A screwdriving head stands on two upright columns. This part ties one column to the machine table.

- Datum: column axis at the table's top face; x runs along the row of table holes.
- Column: 30 mm ground shaft, passing down into a 31 mm hole in the table. It must be released and gripped again without marks.
- Table: M8 threads at x = ±32, screws driven from above with 13 mm heads.
- Worst load, with all bits jammed: 330 N pulling the column up and 60 N m leaning it to the rear.
- Room: 110 mm above the table; the next column is 170 mm away.
- Dry indoor hall; 400 a year.

The column must be gripped all round yet come free, so the foot is a split clamp, milled from 6061-T6. The 30.05 bore slides over the shaft. A 2 mm slit and one M5 screw, 28 mm in front of the axis, close it. Taking 5 kN in the screw and friction of 0.15 on two sides, the grip is at least 1.5 kN against 330 N.

The boss is 30 tall for a long hold against leaning. At 44 across it leaves 7 mm of wall, and 3.5 mm beside the M8 heads.

The 18 mm flange is 48 deep at the waist, so the foot tips about an edge 24 mm behind the screws. Each M8 then takes (60,000/24 + 330)/2 = 1.4 kN, which is light for that size. The ears narrow to a 9 mm radius round their holes. The slit is cut last, so the bore is finished in solid metal.

The part in build123d (millimetres):

```python
"""Foot."""

from math import sqrt
from build123d import *

LEAD_IN = 0.5
CLEARANCE = {3: 3.4, 4: 4.5, 5: 5.5, 6: 6.6, 8: 9.0}
COLUMN_HOLE_D = 30.05  # the foot slides on before it is clamped
SLIT = 2
FOOT_H = 30
FOOT_FLANGE_T = 18
FOOT_BOSS_D = 44
FOOT_WAIST_D = 48
FOOT_HOLE_X, FOOT_EAR_R = 32, 9  # SHF30 shaft support: two M8 at 64
FOOT_LUG_W, FOOT_LUG_REACH, FOOT_SCREW_Y, FOOT_FILLET = 26, 34, -28, 3.5
UP = (Align.CENTER, Align.CENTER, Align.MIN)
DOWN = (Align.CENTER, Align.CENTER, Align.MAX)


def drilled(d, depth):
    """A flat-bottomed or through hole, down from each current location."""
    Cylinder(d / 2, depth, align=DOWN, mode=Mode.SUBTRACT)


def seat(d, depth):
    """A bored seat with a lead-in at both ends."""
    drilled(d, depth)
    Cone(d / 2, d / 2 + LEAD_IN, LEAD_IN, align=DOWN, mode=Mode.SUBTRACT)
    with Locations((0, 0, -depth)):
        Cone(d / 2 + LEAD_IN, d / 2, LEAD_IN, align=UP, mode=Mode.SUBTRACT)


def facing(origin, outward):
    """The place on a face whose normal is outward."""
    return Plane(origin, z_dir=outward).location


def foot_outline():
    lean = (FOOT_WAIST_D / 2 - FOOT_EAR_R) / FOOT_HOLE_X  # the flanks touch waist and ears
    rise = sqrt(1 - lean**2)
    flank = [(FOOT_WAIST_D / 2 * lean, FOOT_WAIST_D / 2 * rise), (FOOT_HOLE_X + FOOT_EAR_R * lean, FOOT_EAR_R * rise)]
    half = flank + [(x, -y) for x, y in flank[::-1]]
    with BuildSketch() as outline:
        Polygon(*[(-x, y) for x, y in half], *half[::-1], align=None)
        Circle(FOOT_WAIST_D / 2)
        with GridLocations(2 * FOOT_HOLE_X, 0, 2, 1):
            Circle(FOOT_EAR_R)
        Rectangle(FOOT_LUG_W, FOOT_LUG_REACH, align=(Align.CENTER, Align.MAX))
        fillet([v for v in outline.vertices() if abs(abs(v.X) - FOOT_LUG_W / 2) < 0.01 and -FOOT_LUG_REACH + 1 < v.Y < 0], FOOT_FILLET)
    return outline.sketch


with BuildPart() as foot:
    extrude(foot_outline(), FOOT_FLANGE_T, dir=(0, 0, 1))
    Cylinder(FOOT_BOSS_D / 2, FOOT_H, align=UP)
    with Locations((0, 0, FOOT_H)):
        seat(COLUMN_HOLE_D, FOOT_H)
    with Locations(*[(side * FOOT_HOLE_X, 0, FOOT_FLANGE_T) for side in (-1, 1)]):
        drilled(CLEARANCE[8], FOOT_FLANGE_T)
    with Locations(facing((FOOT_LUG_W / 2, FOOT_SCREW_Y, FOOT_FLANGE_T / 2), (1, 0, 0))):
        drilled(CLEARANCE[5], FOOT_LUG_W / 2)
        drilled(5, FOOT_LUG_W)
    Box(SLIT, FOOT_LUG_REACH, FOOT_H, align=(Align.CENTER, Align.MAX, Align.MIN), mode=Mode.SUBTRACT)

result = foot.part
```
